We need a watertight wall between the two rooms of a 300 mm model boat, so that either room floats it when the other floods. It closes the open front end of a spigot on the stern section, over which the bow is later slipped.

Heights are from the keel plane and widths from the centre line. At the spigot's end the hull's outer skin runs through keel (0, 2.5), chine (40.7, 16.3), sheer (51.3, 35), knuckle (36.3, 48.5) and a softened ridge (0, 55.7) mm. The spigot's inner face lies 3.25 mm inside that skin, and the bow's inner face 1.5 mm inside it. Nothing may catch on the bow as it slides on.

The load is fresh water on one side. With the stern flooded the boat hangs by its bow, and the wall then lies level up to 100 mm deep, which is about 3 N in all. We build 30 boats a year.

The water's load is small: 0.98 kPa over 3,300 mm² is 3.2 N. The air sealed in the bow presses harder. If it warms by 25 K in the sun while the hatch is open, it gains 101 × 25 / 293 = 8.6 kPa, or 28 N on the lid. Taken as a strip across the spigot's 46 mm opening, 1 mm of PLA then bears 0.75 × 0.0086 × 46² = 14 MPa, against some 30 MPa when warm, so it holds. What matters is a tight joint that finds its own place. I make a lid 1 mm thick that lies on the spigot's end. Its edge is 1.75 mm inside the hull's skin, which leaves 0.25 mm to the bow's inner face.

A rim 2 mm high and 1.2 mm wide reaches into the spigot with 0.25 mm of play all round. It centres the lid and gives the epoxy a second face to hold. The rim's outer edge is chamfered 0.3 mm so that it finds the opening.

The outline has to follow the hull's section, which a printer does without a tool. It is printed solid in PLA, lying on its flat forward face with the rim upward, so it needs no supports.

The part in build123d (millimetres):

```python
"""Bulkhead. A lid on the spigot, centred by a rim. It parts the hull into two rooms, of which either floats the boat with the other flooded.
x runs aft from the transom, so the spigot's end lies at -198; y is from the centre line and z from the keel plane."""

import math
from build123d import *

HULL_LENGTH = 300
WALL = 1.5
SEAM_X = -186
SPIGOT_LENGTH = 12
GLUE_GAP = 0.25
SHEER_Z = 35
LINES = [
    (-HULL_LENGTH, 33.5, 1.5, 34, 2.5, 1.5, 36, 36.5),
    (-294, 29, 9, 31.5, 13, 8, 38, 39.5),
    (-280, 22, 18.5, 27, 25.5, 16.5, 41.5, 44),
    (-255, 13.5, 29, 22.5, 38.5, 26, 45.5, 49.5),
    (-220, 6, 37.5, 18, 48, 33.5, 48, 54),
    (SEAM_X, 1, 42, 15.5, 52.5, 37.5, 48.5, 56.3),
    (-140, -3, 45, 13.5, 54.7, 41, 47.5, 57),
    (-70, -4.5, 45.5, 12.5, 54.7, 43.5, 44, 54.3),
    (0, -4.5, 44.5, 12, 53.5, 45, 39.5, 49),
]
RIDGE_ROUND = 0.1  # share of the deck's width that the ridge's arc takes
BULKHEAD_T, BULKHEAD_RIM_W, BULKHEAD_RIM_H = 1, 1.2, 2
LEAD_IN = 0.3
ASTERN = (1, 0, 0)


def station(x):
    """The hull's offsets at x, on fair curves through LINES."""
    knots = [math.sqrt(row[0] + HULL_LENGTH + 1) for row in LINES]
    u = math.sqrt(x + HULL_LENGTH + 1)
    k = min(max(sum(knot <= u for knot in knots) - 1, 0), len(knots) - 2)
    steps = [b - a for a, b in zip(knots, knots[1:])]
    t, offsets = (u - knots[k]) / steps[k], []
    for column in list(zip(*LINES))[1:]:
        rates = [(b - a) / h for a, b, h in zip(column, column[1:], steps)]
        slopes = [(p * j + q * h) / (h + j) for p, q, h, j in zip(rates, rates[1:], steps, steps[1:])]
        slopes = [2 * rates[0] - slopes[0], *slopes, 2 * rates[-1] - slopes[-1] if rates[-1] else 0]
        offsets.append((1 + 2 * t) * (1 - t) ** 2 * column[k] + t * t * (3 - 2 * t) * column[k + 1]
                       + t * (1 - t) * steps[k] * ((1 - t) * slopes[k] - t * slopes[k + 1]))
    keel, chine_y, chine_z, sheer_y, knuckle_y, knuckle_z, ridge = offsets
    return [Vector(0, keel), Vector(chine_y, chine_z), Vector(sheer_y, SHEER_Z), Vector(knuckle_y, knuckle_z), Vector(0, ridge)]


def frame(x, inset):
    """The hull's section at x, moved in by inset square to the skin."""
    corners, behind, panels = station(x), station(x + 0.5), []
    for a, b, c, d in zip(corners, corners[1:], behind, behind[1:]):
        way = (b - a).normalized()
        out = Vector(way.Y, -way.X)
        flare = out.dot(c + d - a - b)
        panels.append((out, out.dot(a) - inset * math.hypot(1, flare)))
    middle, points = (Vector(-1, 0), 0), []
    for (m, p), (n, q) in zip([middle, *panels], [*panels, middle]):
        det = m.X * n.Y - m.Y * n.X
        points.append(Vector((p * n.Y - q * m.Y) / det, (q * m.X - p * n.X) / det))
    side = [*points[:4], points[4] + (points[3] - points[4]) * RIDGE_ROUND]
    other = [Vector(-p.X, p.Y) for p in side[:0:-1]]
    with BuildSketch(Plane.YZ.offset(x)) as section:
        with BuildLine():
            Polyline(*other, *side)
            TangentArc(side[-1], other[0], tangent=side[-1] - side[-2])
        make_face()
    return section.sketch


end, bore = SEAM_X - SPIGOT_LENGTH, 2 * (WALL + GLUE_GAP)
with BuildPart() as bulkhead:
    extrude(frame(end, bore) - frame(end, bore + BULKHEAD_RIM_W), amount=BULKHEAD_RIM_H, dir=ASTERN)
    chamfer(bulkhead.faces().sort_by(Axis.X)[-1].outer_wire().edges(), LEAD_IN)
    extrude(frame(end - BULKHEAD_T, WALL + GLUE_GAP), amount=BULKHEAD_T, dir=ASTERN)

result = bulkhead.part
```
